A spraying drone's pump, 0.32 kg, hangs inward of a landing leg that leans 19.5 degrees outward toward its foot, and needs a bracket to hold it level. Two clamps on the leg present flat backs in one sloping plane. Measured from the line where this plane meets the level top of the pump, the clamps' M4 screws lie 15.8 mm down the slope, 18 mm to one side, and 37.8 mm down, 18 mm to the other; the pump's four M4 threads lie 25.1 and 59.1 mm inward, 18 mm to either side. Landings reach 3 g and the pump leaks or drips at times; 300 brackets a year.

Two flat faces at a fixed angle make this a sheet part with one bend. I cut it by laser from 5052-H32, which bends without cracking and stands wet use, and fold it through 70.5 degrees so that the shelf is level when the other flange follows the leg.

The shelf is 66 mm long and 56 mm wide, and the flange 52 mm long. At 3 g the pump weighs 9.4 N, about 60 mm from the bend: 560 N mm on a section of 56 x 3.04² / 6 = 86 mm³, or 6.5 MPa. The 3.04 mm sheet is therefore far stronger than landing asks, and needs no ribs or gussets.

The inside radius equals the thickness. Six 4.5 mm holes take the M4 screws with some room to align pump and clamps, and the corners are rounded by 5 mm.

The part in build123d (millimetres):

```python
"""Pump bracket. The origin lies where the clamps' plane meets the top of the shelf, 3.04 above the top of the pump; x points outward to the leg, z up."""

import math
from build123d import *

def sin(a):
    return math.sin(math.radians(a))


def cos(a):
    return math.cos(math.radians(a))


def tan(a):
    return math.tan(math.radians(a))


def corners(x, y, x0=0, y0=0):
    return [(x0 + i * x, y0 + j * y) for i, j in ((1, 1), (-1, 1), (-1, -1), (1, -1))]


M4_CLEAR = 4.5
ARM_Z = 460
HUB_GAP, PLATE_T = 36, 3.04  # height inside the drone's hub, from which the leg hangs, and thickness of the hub's plates
DECK_Z = ARM_Z - HUB_GAP / 2
HUB_BOTTOM = DECK_Z - PLATE_T
LEG_LEAN = 19.5
CLAMP_BACK = 14
CLAMP_SCREW_Y = 18
PUMP_CLAMPS = (293, 315)
PUMP_Z = 143
PUMP_HANG = 30
PUMP_SET = 13
PUMP_SCREWS = corners(17, 18, -28)
BRACKET_T = 3.04
BRACKET_W = 56
BRACKET_SHELF = 66
BRACKET_LEG = 52
BRACKET_ROUND = 5
BRACKET_AT = (HUB_BOTTOM - CLAMP_BACK * sin(LEG_LEAN) - PUMP_Z - PUMP_HANG - BRACKET_T) / cos(LEG_LEAN)
TO_MINUS_X = Rot(0, 90, 0)


def at(frame, x=0, y=0, z=0):
    return tuple(round(v, 3) for v in (frame * Pos(x, y, z)).position)


def section(points, plane=Plane.XZ):
    """A polygon; a third number rounds that corner."""
    with BuildSketch(plane) as sketch:
        Polygon(*(p[:2] for p in points), align=None)
        for x, y, r in (p for p in points if len(p) == 3):
            fillet(sketch.vertices().sort_by_distance((x, y, 0))[0], r)
    return sketch.sketch


BRACKET_HOLES = [(side * CLAMP_SCREW_Y, s - BRACKET_AT) for side, s in zip((1, -1), PUMP_CLAMPS)]  # across, and down from the bend

t, slant = BRACKET_T, Rot(0, -LEG_LEAN, 0)
with BuildPart() as bracket:
    extrude(section([(-BRACKET_SHELF, 0), (0, 0, 2 * t), at(slant, 0, 0, -BRACKET_LEG)[::2], at(slant, -t, 0, -BRACKET_LEG)[::2],
                     (-t * tan(45 - LEG_LEAN / 2), -t, t), (-BRACKET_SHELF, -t)]), BRACKET_W / 2, both=True)
    fillet([e for e in bracket.edges().filter_by(GeomType.LINE) if abs(e.length - t) < 0.01], BRACKET_ROUND)
    with Locations(*((x - PUMP_SET, y) for x, y in PUMP_SCREWS)):
        Hole(M4_CLEAR / 2, 2 * t)
    with Locations(*(slant * Pos(0, y, -s) * TO_MINUS_X for y, s in BRACKET_HOLES)):
        Hole(M4_CLEAR / 2, 2 * t)

result = bracket.part
```
